In a robot's battery drawer, four blocks stand in a row and must not tip or jump. This part holds them down from above. The datum is the middle of the row, at the level of the blocks' tops.

- Blocks 138 long (x), 229 wide and 208 high, 17.5 kg each, at x ±75 and ±225.
- Two M6 rods come up at x ±150, y 0, and take nuts.
- Terminal posts at y ±85, 22 across their caps. Gas ducts on the tops lie between 39 and 51 mm from the centreline, on either side.
- Gas hoses cross over the row, their undersides 10 mm up.
- Slopes to 35 degrees; jolts that lift each block with its own weight, 172 N.
- 40 a year.

A block 138 long and 208 high tips by itself at about 33.6 degrees (69/104), so on a 35 degree slope the tops do need holding. One flat bar across all four, pulled down by the two rods, is the least that does it.

It is 480 long, so it reaches 84 mm onto each outer block, and 50 wide, which leaves 14 mm to the gas ducts and far more to the live posts. Thickness is boxed in: the hoses pass 10 mm up, and 6 mm leaves them 4 mm clear.

Strength is easy. An outer block lifting with 172 N at its middle, 75 mm beyond its rod, gives 12.9 N m. At the rod hole the section is 43.4 × 6, so the stress is about 50 MPa, low for 6061-T6. The bar is laser-cut with its two 6.6 mm holes and 8 mm corners, and stays bare inside the closed hull.

The part in FreeCAD (millimetres):

```python
"""Battery bar. The brief's datum lies at x = -42, y = 0, z = 334 here."""

import FreeCAD as App
import Part
from FreeCAD import Vector

THREAD = {3: (0.5, 3.4, 5.5, 2.5), 4: (0.7, 4.5, 7, 3), 5: (0.8, 5.5, 8.5, 4), 6: (1, 6.6, 10, 5),
          8: (1.25, 9, 13, 6), 10: (1.5, 11, 16, 8), 12: (1.75, 13.5, 18, 10)}
SIDES = (-1, 1)  # the two rods, along x

BATTERY = (138, 229, 208)
RAIL_TOP = 117
SKID_T = 5
PAN_T = 4
BAR_T = 6
PAN_TOP = RAIL_TOP + SKID_T + PAN_T
PACK_X = -42
PACK_PITCH = 150
BATTERY_TOP = PAN_TOP + BATTERY[2]
BATTERY_TIES = [Vector(PACK_X + s * PACK_PITCH, 0, BATTERY_TOP + BAR_T) for s in SIDES]

bar = Part.makeBox(480, 50, BAR_T, Vector(PACK_X - 240, -25, BATTERY_TOP))
corners = [e for e in bar.Edges if e.BoundBox.ZLength > BAR_T / 2]
bar = bar.makeFillet(8, corners)

holes = [Part.makeCylinder(THREAD[6][1] / 2, BAR_T, p, Vector(0, 0, -1)) for p in BATTERY_TIES]
result = bar.cut(holes)
Part.show(result)
```
